In a four-stage robot drive, this double gear passes torque from the third stage to the last. It spins on a fixed 2 mm steel pin. Heights are along the pin, from the housing's joint face.

- Driven by a nylon gear: 20 teeth, module 0.5, profile shift 0.1, tip radius 5.6 mm, height 0.9 to 4.1. Ratio 1.25.
- Drives an acetal gear: 28 teeth, module 0.6, profile shift −0.15, tip radius 8.91 mm, height 4.2 to 7.9. Ratio 3.11.
- Both turn about one axis, 11.25 mm from the pin.
- Gear below on the same pin: top at 1.25. Housing face above: 8.0.
- The motor's pinion ends 7.05 mm from the pin's axis, at this gear's height.
- 620 rpm; 0.076 N m when the robot's wheel is blocked.
- Greased, in a closed housing. Make 60,000 a year.

Two ratios on one centre distance fix the tooth counts at 25 and 9. Both sets are moulded as one acetal piece, which runs well on steel and against the nylon driver. The acetal gear that it drives is a poorer partner, but that mesh is the slowest and is greased.

The 25-tooth wheel has a 2.4 mm face, from 1.35 to 3.75. Its tip radius is 6.75 mm, which passes the motor's pinion by 0.3 mm.

The pinion takes all the height that is left, up to 7.9, so it covers its partner's face, less the chamfer at its tips. Nine teeth would be undercut at standard proportions. A profile shift of 0.4 thickens their roots and leaves 1.17 mm of wall over the 2.1 mm bore.

There is 0.1 mm of play at each end. The pinion's tips are chamfered 0.4 mm and the bore 0.2 mm at the upper end, which goes on first.

CAD program (CadQuery, mm):

```python
"""Second wheel."""

from math import acos, cos, pi, radians, sin, tan
import cadquery as cq

PRESSURE_ANGLE, BACKLASH, TIP_CLEARANCE, ROOT_ROUND = 20, 0.1, 0.125, 0.3  # the root's radius in modules
STAGES = [(9, 28), (9, 36), (20, 25), (9, 28)]
MODULES = [0.5, 0.5, 0.5, 0.6]
SHIFTS = [(0.4, None), (0.4, -0.4), (0.1, -0.1), (0.4, -0.15)]  # the first stage's wheel is a crown gear, whose teeth follow from its pinion's
ADDENDA = [(0.9, None), (0.9, 1.15), (1.1, 1.1), (0.9, 1)]  # long where three plays add between the two gears
PIN_X = -MODULES[1] * sum(STAGES[1]) / 2
PIN_D = 2
PIN_PLAY = 0.1
LEAD_IN, SMALL_LEAD_IN = 0.4, 0.2  # chamfers of the pinion's tips and of the bore
CROWN_TIP_Z = -1.85
CROWN_CLEARANCE = 0.2
SECOND_Z, SECOND_FACE = 1.35, 2.4
OUTPUT_Z, OUTPUT_FACE = 4.2, 3.7
STACK_TOP = OUTPUT_Z + OUTPUT_FACE


def polar(r, angle):
    return r * cos(angle), r * sin(angle)


PINION, WHEEL = 0, 1


def pitch_radius(stage, gear):
    return MODULES[stage] * STAGES[stage][gear] / 2


def base_radius(stage, gear):
    return pitch_radius(stage, gear) * cos(radians(PRESSURE_ANGLE))


def tip_radius(stage, gear):
    return pitch_radius(stage, gear) + MODULES[stage] * (SHIFTS[stage][gear] + ADDENDA[stage][gear])


def root_radius(stage, gear):
    """Each root just clears the tips of the gear that it meshes with."""
    return -PIN_X - tip_radius(stage, 1 - gear) - TIP_CLEARANCE if stage else -CROWN_TIP_Z - CROWN_CLEARANCE


def half_tooth_angle(stage, gear, r):
    """Half the angle that an involute tooth spans at radius r, without backlash."""
    pressure, here = radians(PRESSURE_ANGLE), acos(min(1, base_radius(stage, gear) / r))
    return (pi / 2 + 2 * SHIFTS[stage][gear] * tan(pressure)) / STAGES[stage][gear] + tan(pressure) - pressure - tan(here) + here


def spur_outline(stage, gear):
    """Involute teeth with rounded roots, the first on +x."""
    count, root, tip, root_r = STAGES[stage][gear], root_radius(stage, gear), tip_radius(stage, gear), ROOT_ROUND * MODULES[stage]
    start = max(root + root_r, base_radius(stage, gear))
    flank = [(r, half_tooth_angle(stage, gear, r) - BACKLASH / 4 / pitch_radius(stage, gear)) for r in (start, (start + tip) / 2, tip)]
    foot, step, turn = flank[0][1], 2 * pi / count, root_r / (root + root_r)
    corner = [(root + root_r * (1 - sin(a)), foot + turn * (1 - cos(a))) for a in (0, pi / 4, pi / 2)]
    outline = cq.Workplane("XY").moveTo(*polar(root, -corner[-1][1]))
    for k in range(count):
        at = k * step
        (face_in, round_in), (face_out, round_out) = [
            [[polar(r, at + side * half) for r, half in points] for points in (flank, corner)] for side in (-1, 1)
        ]
        if k:
            outline = outline.lineTo(*round_in[2])
        outline = outline.threePointArc(round_in[1], round_in[0])
        if start > root + root_r:
            outline = outline.lineTo(*face_in[0])
        outline = outline.threePointArc(face_in[1], face_in[2]).lineTo(*face_out[2]).threePointArc(face_out[1], face_out[0])
        if start > root + root_r:
            outline = outline.lineTo(*round_out[0])
        outline = outline.threePointArc(round_out[1], round_out[2])
    return outline.close()


def teeth(stage, gear, z0, z1):
    """A stage's pinion or wheel between two heights."""
    return spur_outline(stage, gear).extrude(z1 - z0).translate((0, 0, z0))


def pinion_end(stage, z, bore):
    """The end of a pinion that goes on first: the tips and the bore are chamfered."""
    tip = tip_radius(stage, PINION)
    return (
        cq.Workplane("XZ")
        .polyline([(tip + 0.1, z - LEAD_IN - 0.1), (tip + 0.1, z), (tip - LEAD_IN, z)]).close()
        .polyline([(bore / 2 - 0.1, z - SMALL_LEAD_IN - 0.1), (bore / 2 + SMALL_LEAD_IN, z), (bore / 2 - 0.1, z)]).close()
        .revolve(360, (0, 0), (0, 1))
    )


bore = PIN_D + PIN_PLAY
end = pinion_end(3, STACK_TOP, bore)
result = (
    teeth(2, WHEEL, SECOND_Z, SECOND_Z + SECOND_FACE)
    .union(teeth(3, PINION, SECOND_Z + SECOND_FACE, STACK_TOP))
    .faces(">Z").workplane(origin=(0, 0, STACK_TOP)).hole(bore)
    .cut(end)
)
```
